- Upright wall round half of a carrier's lift-off hood. Datum: floor and body middle; +x front, −y near side.
- Body 1,650 × 1,030 mm, corner radius 100. The top sheet's underside is at 638.
- The other half-wall begins at x = −680 on the far side and y = −380 on the front.
- Skirt below: top edge 245 high, falling between x = ±520 and ±455 to 62.
- Scanner slot: open below 280 ahead of x = 632.
- Rear: window 545 wide, up to 485; light bar 545 × 32 at 595.
- Lamps 48 high at 497, round three corners.
- Near side: handle cups 70 × 42 at x = ±603, height 549; charging plug 76 × 40 at x = −474, height 307.
- Stop button, 22.3 mm, on the far side at x = −703, height 605.
- Six M5 screws into the chassis: near side x = ±592, height 257, and x = ±430, height 74; rear y = ±375, height 257.
- 50 a year.

A wall right round the body would be about 5.2 m long. This half unrolls to about 2.83 m by 575 mm and comes out of a standard 3 m sheet. Both of its ends lie on flat stretches, 35 and 45 mm past a corner, where a butt weld can be ground flush.

I use 2 mm DC01, which rolls cleanly to the three 100 mm corners and takes a smooth coat. All openings are laser cut in the flat sheet, before rolling. Between the scanner's slot and the rear window, the lower edge follows the skirt with a 1 mm gap, measured upright. On the two steep slopes that alone would leave only 0.34 mm square to the edge, or 0.36 mm lengthwise: paint on both edges takes about half of it, and the wall would touch the skirt well before the screws' 1 mm of play is used. So each slope also lies 1 mm further toward the body's middle, which gives 1.28 mm square to the edge, or 1.36 mm lengthwise. Painted, about 1.1 mm is left, more than the play; a move of 0.7 mm would leave about 0.83 mm, which is less. The level runs keep their 1 mm, as there the hood can only settle on the skirt, not jam. The other half-wall has the same slopes, and I ask its designer for the same 1 mm move. The rear window is a notch open at the bottom, so its pane can reach down to the joint.

The chassis screws get 7 mm holes for M5, because a rolled and welded wall will not land exactly on its threads. Each handle has four 4.5 mm holes round its cup. Open edges are dressed, and the wall is powder coated with the finished hood.

CAD program (build123d, mm):

```python
"""Hood near wall."""

import functools
from build123d import *

CLEAR = {3: 3.4, 4: 4.5, 5: 5.5, 6: 6.6, 8: 9, 10: 11, 12: 13.5}
LENGTH, WIDTH, HEIGHT, CORNER = 1650, 1030, 640, 100
SHEET = 2
WAIST, WAIST_X, HEM, HEM_X, SEAM_R = 245, 520, 62, 455, 30  # the joint of hood and skirt: high at the ends, low along the middle
SEAM_GAP = 1
WELD_X, WELD_Y = -680, -380  # butt welds of the hood's wall, on the far side and on the front
SCAN_SLOT_X, SCAN_SLOT_TOP = 632, 280
WINDOW_W = 545
WINDOW_TOP = 485
STATUS_H, STATUS_Z = 32, 595
LAMP_X, LAMP_Y, LAMP_H, LAMP_Z = 695, 412, 48, 497
HANDLE_X = 603
HANDLE_Z = 557
HANDLE_CUP = (70, 42)
HANDLE_CUP_Y = -8
HANDLE_SCREWS = [(x, y) for x in (-48, 48) for y in (-29, 29)]
SOCKET_X, SOCKET_Z, SOCKET_CUT = -474, 307, (76, 40)
PANEL_HOLE = 22.3  # IEC 60947-5-1 control devices
STOP_Y, STOP_Z, SIDE_STOP_X = 300, 605, -703  # stop buttons on the front and at the far rear corner, over 600 high as ISO 13850 asks
KEY_Y, KEY_Z = -120, 560  # key switch on the front
PENDANT_Y = 0
PANEL_SOCKET_D = 20
AERIAL_Y, AERIAL_Z, AERIAL_HOLE = 120, 560, 16.5
HOOD_HOLE = 7  # for M5, with play for the rolled walls
DOOR = (800, 510)
DOOR_Z = 345
HATCH = (180, 220)
HATCH_X = 530
HATCH_Z = 390
TAB_EDGE = 12
TAB_X, TAB_LOW_X, TAB_END_Y = 592, 430, 375
LOW = (Align.CENTER, Align.CENTER, Align.MIN)
X = Vector(1, 0, 0)
Y = Vector(0, 1, 0)


def facing(origin, z_dir, x_dir=None):
    return Location(Plane(origin, x_dir=x_dir, z_dir=z_dir))


def holes(diameter, places, depth=None):
    with Locations(*places):
        Hole(diameter / 2, depth)


def plan_band(outer, inner):
    """The strip of the body's plan that lies between two insets from its skin."""
    with BuildSketch() as band:
        RectangleRounded(LENGTH - 2 * outer, WIDTH - 2 * outer, CORNER - outer)
        RectangleRounded(LENGTH - 2 * inner, WIDTH - 2 * inner, CORNER - inner, mode=Mode.SUBTRACT)
    return band.sketch


def below_seam(gap):
    """From the side: all that lies under the joint of hood and skirt, raised by the gap, with the slopes as far toward the middle."""
    with BuildSketch(Plane.XZ.shift_origin((0, 0, gap))) as below:
        Polygon((-LENGTH, -WAIST), (LENGTH, -WAIST), (LENGTH, WAIST), (WAIST_X - gap, WAIST), (HEM_X - gap, HEM), (gap - HEM_X, HEM), (gap - WAIST_X, WAIST), (-LENGTH, WAIST), align=None)
        fillet(below.vertices().filter_by_position(Axis.X, -WAIST_X, WAIST_X), SEAM_R)
    return below.sketch


def on_side(x, z, side):
    return facing((x, side * WIDTH / 2, z), side * Y, -side * X)


def on_end(y, z, end):
    return facing((end * LENGTH / 2, y, z), end * X, end * Y)


HOOD_SCREWS = [on_side(end * x, z + TAB_EDGE, side) for side in (-1, 1) for end in (-1, 1) for x, z in ((TAB_X, WAIST), (TAB_LOW_X, HEM))] + [on_end(side * TAB_END_Y, WAIST + TAB_EDGE, -1) for side in (-1, 1)]
HANDLES = [on_side(end * HANDLE_X, HANDLE_Z, side) for side in (-1, 1) for end in (-1, 1)]
STOPS = [on_end(-STOP_Y, STOP_Z, 1), on_end(STOP_Y, STOP_Z, 1), on_side(SIDE_STOP_X, STOP_Z, 1)]
KEY_SWITCH, PENDANT, AERIAL = on_end(KEY_Y, KEY_Z, 1), on_end(PENDANT_Y, KEY_Z, 1), on_end(AERIAL_Y, AERIAL_Z, 1)
DOORWAY, HATCHWAYS = on_side(0, DOOR_Z, 1), [on_side(end * HATCH_X, HATCH_Z, 1) for end in (1, -1)]


@functools.cache
def hood_walls():
    """The hood's wall all round, with every opening."""
    with BuildPart() as wall:
        extrude(plan_band(0, SHEET), HEIGHT - SHEET)
        extrude(below_seam(SEAM_GAP), WIDTH, both=True, mode=Mode.SUBTRACT)
        with Locations((SCAN_SLOT_X, 0, 0)):  # the front scanner looks out here
            Box(LENGTH, 2 * WIDTH, SCAN_SLOT_TOP, align=(Align.MIN, Align.CENTER, Align.MIN), mode=Mode.SUBTRACT)
        with Locations((-LENGTH / 2, 0, 0)):  # rear window
            Box(CORNER, WINDOW_W, WINDOW_TOP, align=LOW, mode=Mode.SUBTRACT)
        with Locations((-LENGTH / 2, 0, STATUS_Z)):  # status bar
            Box(CORNER, WINDOW_W, STATUS_H, mode=Mode.SUBTRACT)
        with Locations((0, 0, LAMP_Z)), GridLocations(LENGTH, WIDTH, 2, 2):  # corner lamps
            Box(LENGTH - 2 * LAMP_X, WIDTH - 2 * LAMP_Y, LAMP_H, mode=Mode.SUBTRACT)
        with Locations(*HANDLES), Locations((0, HANDLE_CUP_Y)):
            Box(*HANDLE_CUP, 4 * SHEET, mode=Mode.SUBTRACT)
        with Locations(on_side(SOCKET_X, SOCKET_Z, -1)):
            Box(*SOCKET_CUT, 4 * SHEET, mode=Mode.SUBTRACT)
        holes(CLEAR[4], [handle * Pos(x, y) for handle in HANDLES for x, y in HANDLE_SCREWS], 2 * SHEET)
        with Locations(DOORWAY):
            Box(*DOOR, 4 * SHEET, mode=Mode.SUBTRACT)
        with Locations(*HATCHWAYS):
            Box(*HATCH, 4 * SHEET, mode=Mode.SUBTRACT)
        holes(HOOD_HOLE, HOOD_SCREWS, 2 * SHEET)
        holes(PANEL_HOLE, STOPS + [KEY_SWITCH], 2 * SHEET)
        holes(AERIAL_HOLE, [AERIAL], 2 * SHEET)
        holes(PANEL_SOCKET_D + 0.5, [PENDANT], 2 * SHEET)
    return wall.part


mode = Mode.SUBTRACT

with BuildPart() as wall:
    add(hood_walls())
    with Locations((WELD_X, WELD_Y, 0)):
        Box(LENGTH, WIDTH, HEIGHT, align=(Align.MIN, Align.MIN, Align.MIN), mode=mode)

result = wall.part
```
